The spray tank lies on its side under a sheet pan, and its base end needs a collar that steadies it there.

Datum is the tank's axis, with z = 0 lying 12 mm inside the base plane and z pointing out of the tank. The tank is about 168 mm across at that end. On top it has a flat 81 mm from the axis, which lies against the pan. The pan is 2 mm thick with a window of 90 crosswise by 34.6 along the axis, centred at z = −1. The collar should engage that window. Above the pan there is room up to 105 mm from the axis.

Four ribs stand up to 5 mm proud of the base and reach 70 mm out, at −12, 78, 168 and 258°. They and the hose outlet must stay free. The full tank weighs 45 N; allow half of that sideways. Sun and splashes; 20 a year.

The collar has to reach from the tank up through the pan. The pan's upper face is 83 mm from the axis, so an outside diameter of 184 puts the ring's crown 9 mm above it. Where it enters the window it is 87 mm wide in 90, and its 34 mm length leaves 0.3 mm at each end. So the window holds it both ways.

Inside it is bored 169, an easy slip over the tank. A flat 47 mm wide, 81.2 mm from the axis, meets the tank's own flat and stops the ring turning.

A 4 mm lip closes over the edge of the base. Its opening is four overlapping circles of 124 mm, turned to the ribs: 81 mm out where a rib lies, 74 between them. That clears ribs and outlet and leaves the lip wider in between.

The load is only some 22 N, and 20 a year pay for no mould. I print it in ASA, which stands the sun, with the lip on the bed, so that it needs no support.

The model, in OpenSCAD:

```openscad
// Tank foot ring.

$fn = 360;

TANK_R = 85;
TANK_FLAT = 4;
LOBE_TURN = -12;
RING_D = 184;
RING_FROM = -18;
RING_TO = 16;
RING_LIP = 3;

seat = RING_TO - RING_LIP - 1;
eps = 0.01;

// A turned disc with a chamfer at each end.
module turned(d, z0, z1, ends) {
    rotate_extrude()
        polygon([
            [0, z0],
            [d / 2 - ends[0], z0],
            [d / 2, z0 + ends[0]],
            [d / 2, z1 - ends[1]],
            [d / 2 - ends[1], z1],
            [0, z1]
        ]);
}

module tank_bore() {
    difference() {
        circle(d = 2 * TANK_R - 1);
        // keys it to the tank's flat
        translate([-30, TANK_R - TANK_FLAT + 0.2])
            square([60, TANK_FLAT - 0.2]);
    }
}

module tank_foot_ring() {
    difference() {
        turned(RING_D, RING_FROM, RING_TO, ends = [1, 3]);

        translate([0, 0, RING_FROM - eps])
            linear_extrude(seat - RING_FROM + eps)
                tank_bore();

        // the four-lobed opening
        translate([0, 0, seat - eps])
            linear_extrude(RING_TO - seat + 2 * eps)
                for (k = [0:3])
                    rotate(LOBE_TURN + 90 * k)
                        translate([19, 0])
                            circle(d = 124);
    }
}

tank_foot_ring();
```
